A micro servo lifts the fork of a small classroom forklift, and this part holds the servo and the two right-hand pivots. From the servo's axis and the centre line: the part sits on a plate 11.3 mm below the axis, over 2.5 mm dowels at 12 ahead, 13.5 right and at 8 behind, 12 right. M3 screws come up 8.2 right, at 11 ahead and 1.8 behind, and end 3.5 mm above the plate. The servo's body is 23 × 12.2 mm, centred 5.5 mm ahead of its shaft, which points left. Its ears have M2.5 clearance holes 28 mm apart, their underside belongs 1.1 mm left of centre, and the body ends 15.6 mm right. Two pivot posts with 4.2 mm press-in shanks have their shoulders 20 mm right, on the axis and 18 mm above it. The servo stalls at 0.18 N m. Indoor use; 3,000 a year.

The servo needs two upright seats and the posts need an upright wall, all square to one floor. Three bends in a 1.5 mm sheet of aluminium 5052-H32 give that, laser-cut and without a die.

The two tabs stand 23.6 mm apart, 0.3 mm clear of the body at each end. At stall the ears push on them with 0.18/0.028 = 6.4 N. The tabs are only 6.2 mm wide, too narrow for pressed nuts, so they are tapped M2.5. That gives about three threads, enough for plastic ears.

The right cheek's inner face is at 18.5 mm, 2.9 mm beyond the servo's end. Its rear edge is rounded about the upper post, and it has two slanted slots.

Clinch nuts for the screws from below fit in the 3.7 mm between floor and servo. The dowel holes are reamed to 2.6 mm for a slip fit. All these holes are made in one jig after bending, so the pivots stay true to the dowels.

CAD program (OpenSCAD, mm):

```openscad
/*
Servo base.

x runs to the rear from the servo's axis, y to the right from the centre line, and z up from the floor's underside, 11.3 below the axis.
*/

$fn = 96;
eps = 0.01;

T = 1.5;  // all sheet
BEND_R = 1.5;  // inside radius, the least for 5052-H32
BEND = BEND_R + T;  // from a sheet's outer face to the start of its bend
M3_HOLE = 3.3;
M25 = 2.5;
PRESS_HOLE = 4.2;  // takes the shank of an M3 broaching standoff or self-clinching nut
DOWEL_HOLE = 2.6;
PIVOT_RISE = 18;  // from the lower to the upper pivots
HALF_W = 20;  // from the centre line to the cheek's outer face
LUG_R = 5;  // sheet round each pivot
AXIS_H = 12.8;  // the servo's axis above the underside of the plate, which is of the same sheet
FRONT_X = -23.5;
CHEEK_SLOPE = 40;
CHEEK_KNEE_R = 2;
CHEEK_SLOT_W = 2.5;
CHEEK_SLOT_L = 17;  // between centres
CHEEK_SLOT_X = -13;
CHEEK_SLOT_Z = 7.5;
CHEEK_SLOT_STEP = 7.5;
SPARE_X = -20.7;  // a spare hole by the front edge
SPARE_Y = 8.2;
FRONT_SLOT_X = -11;
SLOT_PITCH = 6.4;
BASE_SCREW_Y = 8.2;  // two screws from below, in round holes, hold the servo base down
BASE_SCREW_X = [FRONT_SLOT_X, FRONT_SLOT_X + 2 * SLOT_PITCH];
DOWELS = [[-12, 13.5], [8, 12]];  // they locate the servo base on the plate, and with it the servo's axis and the right pivots
TAB_GAP = 23.6;
TAB_W = 6.2;
TAB_TOP = 6.2;
TAB_R = 2;
RELIEF = 1.5;  // beside the bends
CORNER_R = 1;  // on small corners
BUSH_PLAY = 0.2;  // end play of the bush in the link that the servo drives
BUSH_PILOT = 0.5;  // that bush stands out of the link by this much
DRIVEN_Y = HALF_W + BUSH_PLAY / 2 + BUSH_PILOT;  // from the centre line to that link, on the left
HORN_WEB = 2.5;  // the horn, a disc on the servo's spline, is this thick between the spline's end and the link
CASE_X = -5.5;  // the case's middle
EAR_PITCH = 28;
SHAFT_TOP = 17;  // the spline's end above the ears' underside
TAB_Y = SHAFT_TOP + HORN_WEB - DRIVEN_Y;  // the servo base's tabs, which the ears lie on, are bent where the servo's and the horn's heights put them

function unit(v) = v / norm(v);

// Points of the arc that rounds corner c, between corners a and b.
function rounded(a, c, b, radius) =
    let (
        u = unit(a - c),
        v = unit(b - c),
        half = acos(u * v) / 2,
        centre = c + unit(u + v) * radius / sin(half),
        first = c + u * radius / tan(half) - centre,
        start = atan2(first[1], first[0]),
        turn = sign(cross(v, u)) * (180 - 2 * half),
        steps = ceil($fn * abs(turn) / 360)
    )
    [for (i = [0:steps]) centre + radius * [cos(start + turn * i / steps), sin(start + turn * i / steps)]];

// A flat shape through corners [x, y] or [x, y, radius].
module outline(corners) {
    n = len(corners);
    xy = [for (c = corners) [c[0], c[1]]];
    polygon([
        for (i = [0:n - 1])
            each len(corners[i]) == 3
                ? rounded(xy[(i + n - 1) % n], xy[i], xy[(i + 1) % n], corners[i][2])
                : [xy[i]]
    ]);
}

// A quarter bend along x, from a floor on its +y side up to an upright sheet; it runs into both by eps.
module bend(length) {
    rotate([90, 0, 90])
        linear_extrude(length)
            outline([
                [0, 0, BEND], [BEND + eps, 0], [BEND + eps, T],
                [T, T, BEND_R], [T, BEND + eps], [0, BEND + eps]
            ]);
}

// Height above the servo's axis of the cheek's sloping edge, which touches the upper lug.
function cheek_slope(x) = PIVOT_RISE + LUG_R / cos(CHEEK_SLOPE) + x * tan(CHEEK_SLOPE);

TAB_SPANS = [
    [FRONT_X, CASE_X - TAB_GAP / 2],
    [CASE_X + TAB_GAP / 2, CASE_X + TAB_GAP / 2 + TAB_W]
];
EAR_X = [CASE_X - EAR_PITCH / 2, CASE_X + EAR_PITCH / 2];
SEAT_H = AXIS_H - T;  // the servo's axis above the servo base's underside
FOOT = BEND - SEAT_H;  // the upright sheets' lower edge, from the servo's axis

module servo_base_floor() {
    near = TAB_Y + BEND;
    far = HALF_W - BEND;
    gap_front = TAB_SPANS[0][1];
    gap_rear = TAB_SPANS[1][0];
    rear = TAB_SPANS[1][1];
    between_tabs = [
        [gap_front, near], [gap_front, near + RELIEF, CORNER_R],
        [gap_rear, near + RELIEF, CORNER_R], [gap_rear, near]
    ];
    behind = [
        [rear, near], [rear, far - RELIEF, TAB_R],
        [LUG_R, far - RELIEF, CORNER_R], [LUG_R, far]
    ];
    difference() {
        outline(concat([[FRONT_X, near]], between_tabs, behind, [[FRONT_X, far]]));
        translate([SPARE_X, SPARE_Y]) circle(d = M3_HOLE);
        for (x = BASE_SCREW_X)
            translate([x, BASE_SCREW_Y]) circle(d = PRESS_HOLE);
        for (p = DOWELS)
            translate(p) circle(d = DOWEL_HOLE);
    }
}

// About the servo's axis.
module right_cheek() {
    difference() {
        outline([
            [FRONT_X, FOOT], [LUG_R, FOOT],
            [LUG_R, cheek_slope(LUG_R), LUG_R],
            [FRONT_X, cheek_slope(FRONT_X), CHEEK_KNEE_R]
        ]);
        for (z = [CHEEK_SLOT_Z, CHEEK_SLOT_Z - CHEEK_SLOT_STEP])
            translate([CHEEK_SLOT_X, z])
                rotate(CHEEK_SLOPE)
                    hull()
                        for (side = [-1, 1])
                            translate([side * CHEEK_SLOT_L / 2, 0]) circle(d = CHEEK_SLOT_W);
        for (z = [0, PIVOT_RISE])
            translate([0, z]) circle(d = PRESS_HOLE);
    }
}

// About the servo's axis.
module servo_tabs() {
    difference() {
        for (span = TAB_SPANS)
            outline([
                [span[0], FOOT], [span[1], FOOT],
                [span[1], TAB_TOP, TAB_R], [span[0], TAB_TOP, TAB_R]
            ]);
        // three threads each, as the tabs have no room for nuts; the plastic ears give first
        for (x = EAR_X)
            translate([x, 0]) circle(d = M25);
    }
}

// Stands a sheet up at the servo's axis, with its left face at y.
module upright(y) {
    translate([0, y + T, SEAT_H])
        rotate([90, 0, 0])
            linear_extrude(T) children();
}

union() {
    linear_extrude(T) servo_base_floor();
    translate([FRONT_X, HALF_W, 0])
        mirror([0, 1, 0]) bend(LUG_R - FRONT_X);
    upright(HALF_W - T) right_cheek();
    for (span = TAB_SPANS)
        translate([span[0], TAB_Y, 0]) bend(span[1] - span[0]);
    upright(TAB_Y) servo_tabs();
}
```
